The slide of a handling robot is pulled by an open toothed belt that runs below it. Both belt ends meet in a grooved jaw under the slide. The part wanted here fills the space between belt and slide and passes the pull on.

- Datum: the jaw's top face, 60 mm long and 50 mm wide. The slide's flat underside is 43.75 mm above it.
- The belt is 30 mm wide. Its teeth lie in the jaw, and its 1.5 mm back stands above the datum.
- The jaw has six M5 threads: 8, 30 and 52 mm from one end, 19.5 mm either side of the middle.
- The slide plate is 12 mm thick and has matching clearance holes.
- Pull: up to 756 N either way, reversing every few seconds.
- Indoors, 300 a year.

A reversing pull of 756 N acts 43.75 mm below the slide, a moment of 33 N m. A solid block the size of the jaw takes that without bending, and milling it from 6061 bar needs no tooling for 300 pieces.

The block is 60 x 50 x 43.75 mm. Six 5.5 mm holes run right through, so one set of long M5 screws clamps slide, block and jaw together. At about 5 kN a screw, friction at each face holds roughly 3 kN even at a coefficient of 0.1, four times the pull.

A channel 30.5 mm wide and 1.5 mm deep runs along the underside. It is as deep as the belt's back, so the block seats on the jaw beside the belt. The belt is held by its teeth, which cannot climb out, and not by squeezing. Outside each row of holes 2.75 mm of metal remains.

The model, in CadQuery:

```python
"""Belt lug."""

import cadquery as cq

BELT_T = 1.5
BELT_W = 30
PULLEY_30 = 46.5
CLAMP_W = 50
SPLICE_L, SPLICE_HOLES = 60, [(x, y) for x in (8, 30, 52) for y in (-19.5, 19.5)]  # both ends of the crosswise belt, six teeth each
CROSS_BELT_Z = 617
SLIDE_Z0 = 684
CLEAR = {2.9: 3.4, 3: 3.4, 4: 4.5, 5: 5.5, 6: 6.6, 8: 9, 12: 13.5}

CROSS_LUG_H = SLIDE_Z0 - CROSS_BELT_Z - PULLEY_30 / 2


def belt_channel(length, width, height, belt_w):
    """A block that lies over the belt's back."""
    channel = cq.Workplane("XY").box(length, belt_w + 2 * 0.25, BELT_T, centered=(False, True, False))
    return cq.Workplane("XY").box(length, width, height, centered=(False, True, False)).cut(channel)


length = SPLICE_L
height = CROSS_LUG_H
holes = SPLICE_HOLES

clamp = (
    belt_channel(length, CLAMP_W, height, BELT_W)
    .cut(cq.Workplane("XY").pushPoints(holes).circle(CLEAR[5] / 2).extrude(height))
)

result = clamp
```
